Two turned aluminium housings of an underwater thruster meet end to end, and this part keeps them together. Take the joint plane as datum. Both rims are 105 mm across. Each has a groove from 1.85 to 4.95 mm from the joint, with a floor diameter of 103.2 mm.

Dowels and a spigot already handle torque and centring. At depth the sea presses the joint shut. Near the surface, reverse thrust pulls it open with 490 N. The part must go on from one end, over the 105 mm rim, and come off with one hand tool. It lives in seawater under a fairing and must stay within 80 mm of the axis. We build 150 thrusters a year, with one of these in each.

The pull is small, so a slit band with one M4 screw does the work. It is milled and bored from 6061-T6 and anodised, the same metal as its neighbours, so band and rims form no galvanic couple.

The band is 9.5 mm wide and 109 across. Two lips, 2.8 wide with a bore of 103.4, hook into the grooves with 0.1 mm of play. Each overlaps its rim by 0.8 mm, about 260 mm², so 490 N gives 1.9 MPa.

To pass the rim the band must open by 1.6 mm on diameter, about 5 mm at the slit. In so thin a ring that bends the metal to roughly 40 MPa, well within its spring range.

The lugs are 25 mm across both, with a 3 mm slit. One has a 4.5 mm clearance hole, the other an M4 thread, so no nut can be lost. Their roots have 2.5 mm fillets, their outer edges are rounded to 4 mm, and they reach about 65 mm from the axis.

The part in build123d (millimetres):

```python
"""Aft clamp."""

from build123d import *

MOTOR_D = 105
CLAMP_W = 9.5
CLAMP_T = 2
LIP_W = 2.8
LIP_H = 0.8
LUG_L, LUG_OUT, LUG_R, LUG_ROOT_R, SLIT = 25, 6.2, 4, 2.5, 3
CLEAR = {3: 3.4, 4: 4.5, 6: 6.6}
DOWN = (Align.CENTER, Align.CENTER, Align.MAX)


def drilled(d, depth):
    Cylinder(d / 2, depth, align=DOWN, mode=Mode.SUBTRACT)


def lug_face(d):
    """Where a clamp's screw bears."""
    return Pos(d / 2 + LUG_OUT, LUG_L / 2, 0) * Rot(-90, 0, 0)


d = MOTOR_D

lug_end = d / 2 + LUG_OUT + CLAMP_W / 2
with BuildPart() as clamp:
    with BuildSketch() as outline:
        Circle(d / 2 + CLAMP_T)
        Rectangle(lug_end, LUG_L, align=(Align.MIN, Align.CENTER))
        fillet([v for v in outline.vertices() if abs(abs(v.Y) - LUG_L / 2) < 0.01 and v.X < lug_end - 1], LUG_ROOT_R)
    extrude(amount=CLAMP_W / 2, both=True)
    fillet(clamp.edges().filter_by(Axis.Y).group_by(Axis.X)[-1], LUG_R)
    Cylinder(d / 2 - LIP_H, CLAMP_W, mode=Mode.SUBTRACT)  # lips
    Cylinder(d / 2, CLAMP_W - 2 * LIP_W, mode=Mode.SUBTRACT)
    Box(lug_end, SLIT, CLAMP_W, align=(Align.MIN, Align.CENTER, Align.CENTER), mode=Mode.SUBTRACT)
    with Locations(lug_face(d)):
        drilled(CLEAR[4], LUG_L / 2)
        drilled(4, LUG_L)

result = clamp.part
```
